- Body of a hand valve that fills or slowly vents a CO2 vessel: 83 bar, proof 172 bar, with ethanol and acetone.
- Datum: where the stem's axis crosses the hose's axis at right angles; z up the stem.
- Vessel: spot face at z −21.5, G1/4 port threaded for 12.9 mm, floor at z −36.5. A loose 7.94 mm insert with an O-ring (5.5×1.5 mm, for an 8 mm bore) reaches up to z −27. A 4 mm locknut holds any aim.
- Stem, shut: needle, 2.94 to 3 mm wide, from z −5 to −3, then a 90° cone, 3 to 5 mm wide, that must seat at z −3. O-ring 3.5×1.5 mm at z 3.5 to 5.5; M8×0.5 thread above z 14. It lifts 3 mm.
- Sleeve nut: M12×1, seats at z 9.
- Hose: G1/4 male, flat washer.
- Knob torque: up to 3 N·m.
- 240 a year.

Everything that guides the stem lies on one axis: thread, seal bore and seat. The needle's tip has only 0.03 mm of room a side, so these must line up. Brass bar is turned and milled for this, then plated.

The orifice is 3 mm across and 2 mm long, the length of the needle, which therefore leaves it within the 3 mm lift. Its upper edge is the seat, and the first closing beds it to the cone.

A 6 mm bore squeezes the stem's O-ring by 17%. It keeps that size up to z 9.7, above the ring's highest position, and then widens toward the M8×0.5 thread.

An 18 mm block carries the M12 neck and the side union. The union's flat floor takes the hose's washer. The G1/4 tail ends at z −33.5, 3 mm from the port's floor, so it can be turned to any aim. Its 8 mm bore for the insert leaves the thinnest pressurised wall: 17.2 × (5.7² + 4²)/(5.7² − 4²) = 51 MPa.

The part in CadQuery (millimetres):

```python
"""Valve body."""

from math import copysign, radians, tan
import cadquery as cq


class Thread:
    def __init__(self, name, d, pitch, core):
        self.name = name
        self.d = d
        self.pitch = pitch
        self.core = core


G14 = Thread("G1/4", 13.16, 1.337, 11.8)  # ISO 228
M8_FINE = Thread("M8x0.5", 8, 0.5, 7.5)
M12 = Thread("M12x1", 12, 1, 11)
LEAD_IN = 30
RUN_OUT = 2.1
PASSAGE_D = 3.5
BLOCK = 18
COLLAR_D = 17
COLLAR_END = -11.5
UNION_D = 17
UNION_END = 21
STUD_END, STUD_NOSE_D, STUD_NOSE_L, UNION_TAP_L = -33.5, 11.4, 2.5, 10.5
UNION_FLOOR = UNION_END - UNION_TAP_L - RUN_OUT  # a G1/4 stud seals on a flat washer here, as in EN 837-1
NECK_END = 25
STEM_TAP_L = 13
STEM_DRILL_L = 14
GLAND_BORE = 6
SEAT_Z = -3
SEAT_D = 3
ORIFICE_L = 2
INSERT_SEAT_D = 8
INSERT_SEAT_L = 7
INSERT_MOUTH = 9


def root(thread):
    """The diameter of a male thread's relief and of its chamfered tip."""
    return round(thread.d - 1.4 * thread.pitch, 1)


def relief(thread, tip, shoulder):
    """The diameter and the two ends of the groove that a male thread runs out into."""
    return root(thread), shoulder + copysign(max(round(2 * thread.pitch, 1), 1.4), tip - shoulder), shoulder


def stud(thread, tip, shoulder):
    """The outline of a male thread from its tip to its shoulder, with chamfer and relief."""
    d, end, _ = relief(thread, tip, shoulder)
    return [(d, tip), (thread.d, tip + copysign((thread.d - d) / 2, shoulder - tip)), (thread.d, end), (d, end), (d, shoulder)]


def cone_length(d, wide_d, angle=LEAD_IN):
    return (wide_d - d) / 2 / tan(radians(angle))


def lead_in(d, mouth_d, z):
    """The outline of the cone that leads an O-ring down into a bore."""
    return [(d, z - cone_length(d, mouth_d)), (mouth_d, z)]


def port_stud(tip, shoulder):
    """A G1/4 stud whose plain nose clears the run-out of a port's thread."""
    end = tip + copysign(STUD_NOSE_L, shoulder - tip)
    return [(STUD_NOSE_D, tip), (STUD_NOSE_D, end), *stud(G14, end, shoulder)[1:]]


def turned(outline):
    """Revolves an outline of (diameter, z) about z."""
    points = [(0, outline[0][1]), *[(d / 2, z) for d, z in outline], (0, outline[-1][1])]
    return cq.Workplane("XZ").polyline(points).close().revolve(360, (0, 0, 0), (0, 1, 0))


COLLAR = [(COLLAR_D, COLLAR_END), (COLLAR_D, -BLOCK / 2)]
VALVE_STUD = [*port_stud(STUD_END, COLLAR_END), *COLLAR]
VALVE_NECK = stud(M12, NECK_END, BLOCK / 2)[::-1]

# The reamed bore in which one O-ring of a port insert seals
INSERT_SEAT = [
    (INSERT_MOUTH, STUD_END),
    (INSERT_SEAT_D, STUD_END + cone_length(INSERT_SEAT_D, INSERT_MOUTH)),
    (INSERT_SEAT_D, STUD_END + INSERT_SEAT_L),
]
VALVE_BORE = [
    *INSERT_SEAT,
    (PASSAGE_D, STUD_END + INSERT_SEAT_L),
    (PASSAGE_D, SEAT_Z - ORIFICE_L),
    (SEAT_D, SEAT_Z - ORIFICE_L),
    (SEAT_D, SEAT_Z),  # its upper edge is the seat, which the first closing beds round the needle
    (GLAND_BORE, SEAT_Z),
    *lead_in(GLAND_BORE, M8_FINE.core, NECK_END - STEM_DRILL_L),
    (M8_FINE.core, NECK_END - STEM_TAP_L),
    (M8_FINE.d, NECK_END - STEM_TAP_L),
    (M8_FINE.d, NECK_END),
]

body = (
    cq.Workplane("XY")
    .box(BLOCK, BLOCK, BLOCK)
    .union(turned(VALVE_STUD))
    .union(turned(VALVE_NECK))
)

# G1/4 union
body = body.union(
    cq.Workplane("YZ", origin=(BLOCK / 2, 0, 0)).circle(UNION_D / 2).extrude(UNION_END - BLOCK / 2)
)
body = (
    body.faces(">X").workplane().hole(G14.core, UNION_END - UNION_FLOOR)
    .faces(">X").workplane().hole(G14.d, UNION_TAP_L)
    .faces(">X").workplane().hole(SEAT_D, UNION_END)
)

result = body.cut(turned(VALVE_BORE))
```
